This is the block between the legs and the trunk of a 1.4 m walking robot; 30 a year. Heights are from the hip pitch axis, which runs across the robot.

Two drive units, 98 mm in diameter, enter from left and right on that axis and nearly meet in the middle. Their flanges seat on faces 114 mm apart, each with eight M4 screws on a 107 mm circle. Above, a waist hub 85.95 mm in diameter and 13 mm high stands upright with its lower end at 54 mm; it has radial M4 threads at 60 mm.

Each hip passes 145 N m about its axis and, in a landing, 2,300 N upward at 133 mm from the middle. The waist passes 128 N m. A 10 mm cable for each leg comes down from the turning trunk and leaves sideways, 59 mm in front and 43 mm up; its plug needs a 14 mm hole. The drives' own leads enter from above at the rear.

Two drives on one axis ask for one straight bore, so I mill the pelvis from a block of 7075 with a 98.05 mm bore right through. Each unit is then steadied along half the block's width, and the landing's tilting moment doesn't hang on the flange screws alone. Those mainly have to hold the torque: 145 N m on eight M4 at 53.5 mm is 340 N each, in threads 10 mm deep.

The block is 144 mm long, and its lower corners are rounded to 58 mm to follow the flanges. On top, a collar with a 4 mm wall takes the waist hub and eight countersunk radial screws, at about 370 N each. Between hub seat and bore 5 mm of metal remain at the thinnest place.

Front and rear wells, 18 by 38 mm and 23 mm deep, let the cables drop in from above. From the front well a 14 mm hole leads to each side; from the rear one a slanting 16 mm hole leads to the drives.

The part in build123d (millimetres):

```python
"""Pelvis. Origin on the floor under the waist. Both pitch units lie back to back in its bore."""

import math
from collections import namedtuple
from build123d import *

HIP_PITCH_Z = 795
PITCH = {2: 0.4, 2.5: 0.45, 3: 0.5, 4: 0.7, 5: 0.8, 6: 1.0, 8: 1.25}
CLEAR = {2: 2.4, 2.5: 2.9, 3: 3.4, 4: 4.5, 5: 5.5, 6: 6.6, 8: 9}
SUNK = 2.24  # ISO 10642: head over thread diameter
SLIP = 0.05
Unit = namedtuple("Unit", "name d length front back stator_d stator_l stator_bore stator_z rotor_d rotor_bore rotor_l wall_z wall_t ratio cap_pcd cap_screw cap_count")
SUN_TEETH = 23
RING_TEETH = 73
STAGE = 1 + RING_TEETH / SUN_TEETH
LARGE = Unit("Large", 98, 80, -10, -72.8, 85, 36.9, 60.4, -35.8, 59.4, 52, 26, -33.4, 2, STAGE**2, 91.5, 3, 12)
PITCH_FLANGE_PCD = 107
COLLAR_D = 94
PLUG_D = 86
PLUG_L = 13
PELVIS_X, PELVIS_Y, PELVIS_TOP, PELVIS_BOTTOM, WAIST_Z = 72, 57, 849, 734, 862
CUT = Mode.SUBTRACT
X, Y, Z = Vector(1, 0, 0), Vector(0, 1, 0), Vector(0, 0, 1)
WAYS = {"x": X, "y": Y, "z": Z}
SIDES = {1: "right", -1: "left"}


def polar(radius, angle):
    return radius * math.cos(math.radians(angle)), radius * math.sin(math.radians(angle))


def circle_of(count, pcd, start=0, centre=(0, 0)):
    return [(centre[0] + u, centre[1] + v) for u, v in (polar(pcd / 2, start + k * 360 / count) for k in range(count))]


def corners_of(w, h, u=0, v=0):
    return [(u + a * w / 2, v + b * h / 2) for a, b in ((1, 1), (-1, 1), (-1, -1), (1, -1))]


def level(axis, at):
    """The sketch plane across an axis. Its coordinates are (y, z), (x, z) or (x, y)."""
    return {"x": Plane.YZ.offset(at), "y": Plane.XZ.offset(-at), "z": Plane.XY.offset(at)}[axis]


def outline(corners, chamfer=False):
    """A face through (u, v) corners; a third number is the corner's radius, or its chamfer."""
    spots, ends = [Vector(*c[:2]) for c in corners], []
    for k, c in enumerate(corners):
        p, size = spots[k], c[2] if len(c) > 2 else 0
        a, b = (spots[k - 1] - p).normalized(), (spots[(k + 1) % len(spots)] - p).normalized()
        half = math.radians(a.get_angle(b)) / 2
        back = size if chamfer or not size else size / math.tan(half)
        crown = p + (a + b).normalized() * (size / math.sin(half) - size) if size and not chamfer else None
        ends.append((p + a * back, crown, p + b * back))
    edges = []
    for (start, crown, end), following in zip(ends, ends[1:] + ends[:1]):
        if (end - start).length > 1e-6:
            edges.append(Edge.make_three_point_arc(start, crown, end) if crown is not None else Edge.make_line(start, end))
        if (following[0] - end).length > 1e-6:
            edges.append(Edge.make_line(end, following[0]))
    return Face(Wire(edges))


def disc(d, u=0, v=0):
    return Pos(u, v) * Face(Wire.make_circle(d / 2))


def pad(w, h, r=0, u=0, v=0):
    return outline([(*c, r) for c in corners_of(w, h, u, v)])


def prism(faces, axis, start, end, mode=Mode.ADD):
    """Extrudes a sketch, or a list of them, along an axis from one level to another."""
    faces = faces if isinstance(faces, list) else [faces]
    extrude([level(axis, min(start, end)) * f for f in faces], amount=abs(end - start), dir=WAYS[axis], mode=mode)


def turned(profile, at=Location(), mode=Mode.ADD):
    """Revolves (diameter, z) corners about the z axis of a place; a third number is a chamfer."""
    add(at * Solid.revolve(Plane.XZ * outline([(c[0] / 2, *c[1:]) for c in profile], chamfer=True), 360, Axis.Z), mode=mode)


def tube(outside, bore, start, end, chamfer=0, at=Location(), mode=Mode.ADD):
    turned([(bore, start), (outside, start, chamfer), (outside, end, chamfer), (bore, end)], at, mode)


def seat(at, out, across=None):
    """A place on a face, its z pointing out of the work: holes and their screws share it."""
    return Location(Plane(at, x_dir=across, z_dir=out))


def seats(points, axis, at, way=1):
    return [seat(level(axis, at).from_local_coords(p), WAYS[axis] * way) for p in points]


def radial(count, d, z, start=0):
    return [seat((*polar(d / 2, a), z), (*polar(1, a), 0)) for a in (start + k * 360 / count for k in range(count))]


def sink(places, profile):
    tool = Solid.revolve(Plane.XZ * outline([(0, profile[0][1]), *((d / 2, z) for d, z in profile), (0, profile[-1][1])]), 360, Axis.Z)
    add([p * tool for p in places], mode=CUT)


def holes(places, d, depth, above=0):
    sink(places, [(d, above), (d, -depth)])


def tapped(places, size, depth, above=0):
    """Blind threads, with the tap drill's hole running on below them."""
    core = size - PITCH[size]
    sink(places, [(size, above), (size, -depth), (core, -depth), (core, -depth - 2 * PITCH[size])])


def countersunk(places, size, depth, above=0.5):
    sink(places, [(SUNK * size + 2 * above, above), (CLEAR[size], (CLEAR[size] - SUNK * size) / 2), (CLEAR[size], -depth)])


PITCH_FLANGE_POINTS = circle_of(8, PITCH_FLANGE_PCD, 22.5)
WAIST_SEATS = radial(8, COLLAR_D - 0.6, WAIST_Z - 7, 22.5)
PELVIS_CABLE = (-59, 838)
GROMMET_D = 14
WELL_X, WELL_W, WELL_Y, WELL_FLOOR = 58, 18, 19, 826  # front and rear wells, for the cables from the trunk

floor = WAIST_Z - PLUG_L
with BuildPart() as piece:
    prism(outline([(-PELVIS_X, PELVIS_TOP - 2), (-PELVIS_X, PELVIS_BOTTOM, 58), (PELVIS_X, PELVIS_BOTTOM, 58), (PELVIS_X, PELVIS_TOP - 2)]), "y", -PELVIS_Y, PELVIS_Y)
    fillet([e for e in piece.edges() if abs(e.center().Y) > PELVIS_Y - 1 and e.center().Z < PELVIS_TOP - 3], 2.5)
    prism(pad(2 * PELVIS_X, 2 * PELVIS_Y, 2.5), "z", PELVIS_TOP - 2, PELVIS_TOP)
    tube(COLLAR_D, 0, PELVIS_TOP, WAIST_Z - 0.5)
    prism(disc(PLUG_D), "z", floor, WAIST_Z, CUT)
    prism(disc(LARGE.d + SLIP, 0, HIP_PITCH_Z), "y", -PELVIS_Y, PELVIS_Y, CUT)
    prism([pad(WELL_W, 2 * WELL_Y, 8.9, way * WELL_X) for way in (1, -1)], "z", WELL_FLOOR, PELVIS_TOP, CUT)
    fillet([e for e in piece.edges().filter_by_position(Axis.Z, PELVIS_TOP, PELVIS_TOP) if e.length < 2 * WELL_Y and abs(e.center().Y) < WELL_Y + 1], 1.5)
    for side in SIDES:
        tapped(seats([(u, HIP_PITCH_Z + v) for u, v in PITCH_FLANGE_POINTS], "y", side * PELVIS_Y, side), 4, 10)
        holes(seats([PELVIS_CABLE], "y", side * PELVIS_Y, side), GROMMET_D, PELVIS_Y - WELL_Y + 8)
    holes([seat((WELL_X, 0, PELVIS_TOP), (0.3, 0, 0.95))], 16, 60, 4)  # to the pitch units' plugs
    countersunk(WAIST_SEATS, 4, 5)

result = piece.part
```
